We need the middle top cover of a small folding quadcopter, which also holds down its two front arms. With x aft and z up from the floor, it stands on a deck at z 34.9, is screwed from below at (−34, ±24), on seats that rise to z 36.5, and through the hinges at (−14.3, ±25.7), on 4.1 mm spigots that rise to z 37.7. On the centreline it meets a nose cap at x −56.6 and ends at x 31.9, just ahead of the power button; a tail panel rests on it on either side of the button, from y ±11.7 outward. Each arm's root ring is 5.4 high and bored 4.3, the root has two pips 0.4 high on top, 5.7 and 7.1 from the hinge, its underside is at z 35, and the 10.5 mm wide arm swings from 120° (open) to 4.5° off the aft direction and must stop there. Wires below reach z 45.8, folded propeller blades pass above at z 49.8, each arm lifts with 0.71 N at 74 mm from its hinge, and 100,000 are needed a year for dry use.

The shell is an ABS moulding with walls of about 1.2 mm, parted on its rim. Its crown reaches z 49, between the wires and the folded blades.

A 4.1 mm post hangs into each arm's ring, cored for a screw that enters from the deck. Ribs round the post end 0.1 mm above the ring, so the arm's lift goes into the roof and not into the screw alone.

The slot in each flank stands 0.8 mm clear above the arm's root, so that the arm bears on the post's ribs and not on the skin. The root's pips leave 0.4 mm of that, and as the open arm tips up, its inner pip rises 0.14 mm before the ring meets the ribs. A slot only 0.5 mm clear would leave the pips 0.1 mm, which is 0.04 mm too little: the inner pip would strike the lintel over the slot first. A rib along the open arm backs the slot's edge as its stop, and a thicker lintel strengthens the wall over the opening.

A lip at the rear carries the tail panel. In front, a sunk scoop ends in twelve slots that open into the shell. Two low gills stand on each flank.

The part in FreeCAD (millimetres):

```python
"""Top shell."""

import math
import FreeCAD as App
import Part
from FreeCAD import Vector

WALL, THIN, DRAFT, RIB_DRAFT, SHUT_OFF = 1.2, 1.0, 1.0, 0.6, 3.0
SHELL_SCREW_L = 6
SHELL_PILOT = 1.42
SHELL_BOSS = 3.6
SEAT_DEPTH = 1.6
DECK_Z = 33.7
RIM_Z = 34.9
EDGE_Z = 47.5
SKY_Z = 50
ARM_W = 10.5
ARM_H = 7
ROOT_H = 5.4
FRONT_HINGE, FRONT_Z, FRONT_OPEN, FRONT_FOLDED = (-14.3, 25.7), 35, 120, 4.5
POST_D = 4.1
COLLAR_D = 6.6
WEB_L = 8
SPIGOT_H = 2.8
END_PLAY = 0.1
SLOT_PLAY = 0.8  # over the arm's root, whose pips take up 0.4 of it
POST_PILOT = 8
SKIN_RIM = [(-65, 0, 130), (-62.8, 22.6, 13), (-52.5, 30.8, 18), (-10.2, 30.8, 1.8), (0.3, 20.7, 0), (56, 20.7, 0)]
SKIN_EDGE = [(-62.6, 0, 130), (-60.4, 20.2, 11), (-51.7, 27.9, 16), (-11.8, 28.7, 1.8), (-2, 19.1, 0), (56, 14.5, 0)]
CROWN = [(-68, 42.8), (-62, 44.8), (-55, 46.4), (-41, 48.2), (-15, 49), (12, 48.9), (35, 48.1), (60, 46.6)]  # x, z along the middle
CROWN_R, EDGE_R = 300, 1.1
SHOULDER_FALL, SPINE_W = [(-24, 49.3), (4, 46.9)], 19.5  # the shoulders fall away beside the spine
NOSE_SEAM = [(-56.6, 0, 150), (-56, 17.5, 4), (-41.5, 27.3, 0), (-41.5, 40, 0), (90, 40, 0)]
TAIL_SEAM_TOP = [(31.9, 0, 0), (31.9, 11, 3), (34.8, 15.8, 0), (34.8, 40, 0), (90, 40, 0)]
TAIL_SEAM_RIM = [(33.2, 0, 0), (33.2, 11, 3), (48.5, 15.8, 0), (48.5, 40, 0), (90, 40, 0)]
TAIL_LIP_Z, LINTEL_AT = 44.2, (-19.3, 28.2)
SCOOP, SCOOP_Z, SCOOP_LEAN = [(-54.4, 15.4, 0), (-40.4, 15, 1.6)], 46.2, 30  # at its floor; its sides lean out
GRILLE_SLOTS, GRILLE_PITCH, GRILLE_W, GRILLE_L, GRILLE_H = 12, 2.45, 1.35, 1.9, 1.2
GILLS, GILL_H, GILL_Z = [[(22.3, 17.3), (27.4, 17.3), (35, 20.2), (31.3, 20.2)], [(29.7, 16.7), (34.8, 16.7), (42.6, 19.8), (39.3, 19.8)]], 0.35, 43
TOP_SCREWS = (-34, 24)
HALF = ARM_W / 2
PLATE_PLAY = FRONT_Z - RIM_Z
SEAT_TOP = DECK_Z + SEAT_DEPTH + WALL


def tan(angle):
    return math.tan(math.radians(angle))


def polar(radius, angle, about=(0, 0)):
    return about[0] + radius * math.cos(math.radians(angle)), about[1] + radius * math.sin(math.radians(angle))


def pair(point):
    """A place on the right side and its twin on the left."""
    return [Vector(point[0], point[1], 0), Vector(point[0], -point[1], 0)]


def flip(corners, side):
    return [(x, side * y, *rest) for x, y, *rest in corners]


def both(half):
    """The whole outline from its right half."""
    return [*half, *flip([c for c in half if c[1]], -1)[::-1]]


def oblong(x, y, length, width, radius=0):
    return [(x + i * length / 2, y + j * width / 2, radius) for i, j in ((-1, -1), (1, -1), (1, 1), (-1, 1))]


def blend(low, high, share):
    return [tuple(a + (b - a) * share for a, b in zip(p, q)) for p, q in zip(low, high)]


def contour(corners, z=0, inset=0):
    """The lines and arcs round corners (x, y, radius) at height z, drawn in by inset."""
    points = [Vector(c[0], c[1], z) for c in corners]
    hand = math.copysign(1, sum(a.cross(b).z for a, b in zip(points, points[1:] + points[:1])))
    turns = []
    for k, corner in enumerate(points):
        a = (corner - points[k - 1]).normalize()
        b = (points[(k + 1) % len(points)] - corner).normalize()
        bend = math.atan2(a.cross(b).z, a.dot(b))
        if abs(bend) < 1e-6:
            continue
        p = corner + Vector(-a.y - b.y, a.x + b.x, 0) * (hand * inset / (1 + a.dot(b)))
        radius = corners[k][2] if len(corners[k]) > 2 else 0
        radius = radius and max(radius - math.copysign(1, bend) * hand * inset, 0.3)
        run = radius * abs(math.tan(bend / 2))
        middle = p + (b - a).normalize() * (radius * (1 / math.cos(bend / 2) - 1))
        turns.append((p - a * run, middle, p + b * run, radius))
    edges = []
    for (start, middle, end, radius), after in zip(turns, turns[1:] + turns[:1]):
        if radius:
            edges.append(Part.Arc(start, middle, end).toShape())
        edges.append(Part.LineSegment(end, after[0]).toShape())
    return edges


def ruled(low, high):
    """A straight loft between contours, edge to edge; its flat and conical faces stay true planes and cones."""
    faces = [Part.Face(Part.Wire(low)), Part.Face(Part.Wire(high))]
    for a, b in zip(low, high):
        a0, a1, b0, b1 = [e.valueAt(t) for e in (a, b) for t in e.ParameterRange]
        a_way, b_way = [e.tangentAt(e.FirstParameter) for e in (a, b)]
        round_edge = isinstance(a.Curve, Part.Circle)
        if not round_edge and a_way.cross(b_way).Length < 1e-7:
            faces.append(Part.Face(Part.makePolygon([a0, a1, b1, b0, a0])))
        elif round_edge and (a.Curve.Center - b.Curve.Center).cross(a.Curve.Axis).Length < 1e-7 and (a_way - b_way).Length < 1e-7:
            line = Part.LineSegment(a0, b0).toShape()
            faces.append(line.revolve(a.Curve.Center, a.Curve.Axis, math.degrees(a.Length / a.Curve.Radius)))
        else:
            faces.append(Part.makeRuledSurface(a, b))
    hull = Part.makeCompound(faces)
    hull.sewShape()
    return Part.makeSolid(hull)


def block(corners, z0, z1, draft=0, inset=0):
    """An outline raised from z0 to z1; it narrows by the draft on the way."""
    return ruled(contour(corners, z0, inset), contour(corners, z1, inset + abs(z1 - z0) * tan(draft)))


def rib(x, y, length, width, tip, root):
    """A rib with these sizes at its tip, thicker toward its root."""
    return block(oblong(x, y, length, width), tip, root, -RIB_DRAFT)


def peg(d, z0, z1, draft=0):
    """A round peg, d across at z0; it narrows by the draft toward z1."""
    base, height = Vector(0, 0, z0), z1 - z0
    if draft:
        return Part.makeCone(d / 2, d / 2 - height * tan(draft), height, base)
    return Part.makeCylinder(d / 2, height, base)


def pilot(z, depth=SHELL_SCREW_L):
    """The cored hole for a shell screw, from the end of its boss upward."""
    return peg(SHELL_PILOT, z, z + depth, RIB_DRAFT)


def swing(hinge, side, angles, half_width):
    """The ground that an arm's root sweeps; its two flanks are the stops."""
    low, high = sorted(angles)
    flank = lambda angle, way, run: polar(half_width, angle + 90 * way, polar(run, angle, hinge))
    return flip([flank(low, -1, 0), flank(low, -1, 19), polar(30, (low + high) / 2, hinge), flank(high, 1, 19), flank(high, 1, 0), polar(half_width, (low + high) / 2 + 180, hinge)], side)


def front_slot(side):
    top = FRONT_Z + ROOT_H + SLOT_PLAY
    return block(swing(FRONT_HINGE, side, (FRONT_OPEN, FRONT_FOLDED), HALF - 0.05), top, RIM_Z - 1, -DRAFT)


def hinge_post(hand, roof):
    """A post that hangs from a shell, placed as its open arm is. Four ribs take the arm's thrust on their ends; three run on to the walls and the stop."""
    shoulder, collar, stop = ROOT_H + END_PLAY, COLLAR_D / 2, HALF + THIN / 2
    ribs = rib((WEB_L - collar) / 2, 0, WEB_L + collar, THIN, shoulder, roof)
    ribs = ribs.fuse(rib(0, hand * (stop - WEB_L) / 2, THIN, WEB_L + stop, shoulder, roof))
    # the seam of the collar's cone lies between the ribs
    core = peg(COLLAR_D - 0.2, 0, ARM_H, -RIB_DRAFT).rotated(Vector(0, 0, 0), Vector(0, 0, 1), 45)
    ribs = ribs.cut(peg(3 * WEB_L, 0, ROOT_H + SLOT_PLAY).cut(core))
    post = peg(POST_D - 2 * SPIGOT_H * tan(RIB_DRAFT), SPIGOT_H - PLATE_PLAY, roof, -RIB_DRAFT)
    return ribs.fuse(post).removeSplitter()


def jamb(hand, tip, root):
    """The rib along an open arm's flank that is its stop."""
    return rib(7.5, hand * (HALF + THIN / 2), 9, WALL + 0.2, tip, root)


def under(profile, drop=0, smooth=True):
    """All that lies under a side profile turned into a shallow barrel."""
    centre, along = Vector(0, 0, EDGE_Z - CROWN_R), Vector(1, 0, 0)
    points = [Vector(x, 0, z - drop) for x, z in profile]
    if smooth:
        curve = Part.BSplineCurve()
        curve.interpolate(points)
        top = curve.toShape()
    else:
        top = Part.makePolygon(points)
    rest = Part.makePolygon([points[-1], Vector(points[-1].x, 0, 24), Vector(points[0].x, 0, 24), points[0]])
    side = Part.Face(Part.Wire(top.Edges + rest.Edges))
    side.rotate(centre, along, -9)
    return Part.makeSolid(side.revolve(centre, along, 18))


def shoulder_fall(side, inset):
    x0, x1 = SHOULDER_FALL[0][0] + 1, SHOULDER_FALL[1][0] - 1
    corners = flip([(x0, SPINE_W - inset), (x1, SPINE_W - inset), (x1, 36), (x0, 36)], side)
    wedge = block(corners, SKY_Z - 7, SKY_Z, -5, 5 * tan(5))  # true to its corners at SKY_Z - 2
    return wedge.cut(under(SHOULDER_FALL, inset, smooth=False))


def flanks(inset):
    """The leaning walls of the top shell and nose cap; a room reaches past the rim."""
    at = lambda z: contour(both(blend(SKIN_RIM, SKIN_EDGE, (z - RIM_Z) / (EDGE_Z - RIM_Z))), z, inset)
    return ruled(at(RIM_Z - (inset > 0)), at(SKY_Z))


def is_roof(face):
    u0, u1, v0, v1 = face.ParameterRange
    return face.CenterOfMass.z > RIM_Z + 1 and abs(face.normalAt((u0 + u1) / 2, (v0 + v1) / 2).z) > 0.9


def skin(inset=0):
    """The outer body of top shell and nose cap together, or the room that lies inset under it."""
    body = flanks(inset * 1.04).common(under(CROWN, inset))
    for side in (1, -1):
        body = body.cut(shoulder_fall(side, inset))
    if not inset:  # the head's edge is soft, the spine's is crisp
        brow = [e for face in body.Faces if is_roof(face) for e in face.Edges]
        rim = [e for e in brow if sum(e.isSame(other) for other in brow) == 1]
        body = body.makeFillet(EDGE_R, [e for e in rim if abs(e.CenterOfMass.y) > SPINE_W + 0.5 or e.CenterOfMass.x < SCOOP[0][0]])
    return body.cut(scoop(inset))


def scoop(inset):
    at = lambda z: contour(both([(x, y + (z - SCOOP_Z) * tan(SCOOP_LEAN), r) for x, y, r in SCOOP]), z, -inset - (z - SCOOP_Z) * tan(SHUT_OFF))
    hollow = ruled(at(SCOOP_Z - 3), at(SKY_Z))
    return hollow.cut(under([(-60, SCOOP_Z), (-35, SCOOP_Z)], inset, smooth=False))


def behind_nose_seam():
    return block(both(NOSE_SEAM), RIM_Z - 2, SKY_Z + 1, SHUT_OFF, -(EDGE_Z - RIM_Z + 1) * tan(SHUT_OFF))


def behind_tail_seam(shift=0):
    """What lies behind the top shell's slanted rear edge."""
    at = lambda z: contour([(x + shift, y, r) for x, y, r in both(blend(TAIL_SEAM_RIM, TAIL_SEAM_TOP, (z - RIM_Z) / (SKY_Z - RIM_Z)))], z)
    return ruled(at(RIM_Z - 2), at(SKY_Z))


def grille_row(count):
    return [(k - (count - 1) / 2) * GRILLE_PITCH for k in range(count)]


CORNERS = {  # hinge, side, underside, open angle, hand
    "front right": (FRONT_HINGE, 1, FRONT_Z, FRONT_OPEN, 1),
    "front left": (FRONT_HINGE, -1, FRONT_Z, FRONT_OPEN, -1)}
ARMS = [App.Placement(Vector(hinge[0], side * hinge[1], z), App.Rotation(Vector(0, 0, 1), side * angle)).toMatrix() for hinge, side, z, angle, _ in CORNERS.values()]
HANDS = [corner[4] for corner in CORNERS.values()]

posts = [hinge_post(hand, SKY_Z - FRONT_Z).transformed(place) for place, hand in zip(ARMS, HANDS)]

room = skin(WALL)
# the lip on which the tail panel lies
room = room.cut(behind_tail_seam(-1.7 * WALL).common(Part.makeBox(100, 100, 10, Vector(0, -50, TAIL_LIP_Z))))
for place, hand in zip(ARMS, HANDS):  # each stop's jamb, and its tie to the post
    room = room.cut(jamb(hand, -PLATE_PLAY, SKY_Z - FRONT_Z).transformed(place))
    room = room.cut(rib(1.5, hand * (HALF + THIN / 2), 4, THIN, ROOT_H + SLOT_PLAY, SKY_Z - FRONT_Z).transformed(place))
for point in pair(LINTEL_AT):  # thickens the wall over each slot
    room = room.cut(rib(0, 0, WEB_L, 2 * WALL, FRONT_Z + ROOT_H + SLOT_PLAY, SKY_Z).translated(point))
for point in pair(TOP_SCREWS):
    room = room.cut(peg(SHELL_BOSS, SEAT_TOP, SKY_Z, -RIB_DRAFT).translated(point))
# the arms' slots open into the room, and the posts stand in both
room = room.multiFuse([front_slot(1), front_slot(-1)])
for post in posts:
    room = room.cut(post)

gill_skin = flanks(-GILL_H)
gills = [block(flip(gill, side), RIM_Z + 0.2, GILL_Z).common(gill_skin) for gill in GILLS for side in (1, -1)]

grille_x = SCOOP[1][0] - GRILLE_L / 2
bars = [block(oblong(grille_x + 0.5, y, GRILLE_L + 1, GRILLE_PITCH - GRILLE_W), SCOOP_Z - 0.8, SCOOP_Z + GRILLE_H) for y in grille_row(GRILLE_SLOTS - 1)]
shell = skin().multiFuse(gills + bars)
shell = shell.cut(room)
for y in grille_row(GRILLE_SLOTS):
    shell = shell.cut(block(oblong(grille_x + 0.05, y, GRILLE_L - 0.5, GRILLE_W), SCOOP_Z - 2.5, SCOOP_Z + 0.1))
shell = shell.common(behind_nose_seam())
shell = shell.cut(behind_tail_seam())
for point in pair(FRONT_HINGE):
    shell = shell.cut(pilot(RIM_Z + SPIGOT_H, POST_PILOT).translated(point))
for point in pair(TOP_SCREWS):
    shell = shell.cut(pilot(SEAT_TOP).translated(point))

result = shell.removeSplitter()
Part.show(result)
```
